- Carries the fixed stub axle of a track's free-running rear sprocket, on the side edge of a small robot's chassis plate.
- Plate: 1.6 mm glass-epoxy, may be drilled. Datum: its top face and side edge.
- Axle: centred 5 mm above the plate and square to the edge. It ends in an M3 thread 5.5 mm long. Its shoulder, with a 0.5 mm washer, faces the plate from 2 mm outside the edge.
- The track's middle is 12 mm outside the edge.
- Battery wires run 20 mm inside the edge.
- Loads at the track's middle: 4.4 N along the edge all the time; 30 N upward when someone leans on the robot.
- If the axle goes out of square, the track runs off.
- 1,000 a year; dry rooms.

An L is all this needs, so I saw 14 mm lengths from 15 x 15 x 1.5 mm angle in aluminium 6063-T6, then drill them and round the free corners to 2 mm. There is no tool to pay for and no bend to hold to an angle.

The upright stands just outside the plate's edge, where its outer face meets the washer. A 3.2 mm hole 5 mm up takes the axle's thread.

Two M2 screws hold the foot, but they are only 5.3 mm apart. With the play in their 2.2 mm holes the angle could swing 4° out of square. Two 2 mm spring pins, 9.6 mm apart, prevent that. The track's pull loads each with 4.4 × 15 / 9.6 = 7 N.

The pin holes are also the weakest section, 10 x 1.5 mm. Under the 30 N load it sees 30 × 15 / 3.75 = 120 MPa, against a yield of at least 170 MPa.

The part in OpenSCAD (millimetres):

```openscad
/* Idler angle. The heel on the x axis, 1.5 mm outside the plate's edge; the foot toward +y, over the plate, whose top face is z = 0.
ANGLE_Y, ANGLE_SCREWS_Y and ANGLE_PIN_Y count from the robot's middle, 53 mm inside the edge. */

$fn = 96;

WHEELBASE = 85;
TRACK_T = 2;
SPROCKET_D = 34;
TRACK_STRETCH = 0.03;  // the track is moulded so much too short, which gives it 2.2 N of tension
TRACK_D = round(10 * (SPROCKET_D - (2 * WHEELBASE / PI + SPROCKET_D) * TRACK_STRETCH / (1 + TRACK_STRETCH))) / 10;  // inner diameter of the track's round ends, as moulded
AXLE_Z = TRACK_D / 2 + TRACK_T;
MOTOR_H = 10;
ANGLE_LEG = 15;
ANGLE_T = 1.5;
ANGLE_W = 14;
ANGLE_Y = 54.5;
ANGLE_R = 2;
ANGLE_SCREWS_Y = [42.5, 47.8];
ANGLE_PIN_D = 2;
ANGLE_PIN_PITCH = 9.6;
ANGLE_PIN_Y = 50;
LOWER_TOP = AXLE_Z - MOTOR_H / 2;
CLEAR = [[2, 2.2], [2.5, 2.8], [3, 3.2]];
SIDES = [-1, 1];
eps = 0.01;

// one leg, flat on z = 0, with its free end toward +y
module leg() {
    linear_extrude(ANGLE_T)
        hull() {
            translate([-ANGLE_W / 2, 0])
                square([ANGLE_W, ANGLE_LEG - ANGLE_R]);
            for (side = SIDES)
                translate([side * (ANGLE_W / 2 - ANGLE_R), ANGLE_LEG - ANGLE_R])
                    circle(ANGLE_R);
        }
}

// a hole through a leg
module hole(d) {
    translate([0, 0, -eps])
        cylinder(d = d, h = ANGLE_T + 2 * eps);
}

// from flat to upright, on the heel
module upright() {
    translate([0, ANGLE_T, 0])
        rotate([90, 0, 0])
            children();
}

difference() {
    union() {
        leg();
        upright() leg();
    }
    for (y = ANGLE_SCREWS_Y)
        translate([0, ANGLE_Y - y, 0])
            hole(lookup(2, CLEAR));
    for (side = SIDES)
        translate([side * ANGLE_PIN_PITCH / 2, ANGLE_Y - ANGLE_PIN_Y, 0])
            hole(ANGLE_PIN_D);
    upright()
        translate([0, AXLE_Z - LOWER_TOP, 0])
            hole(lookup(3, CLEAR));
}
```
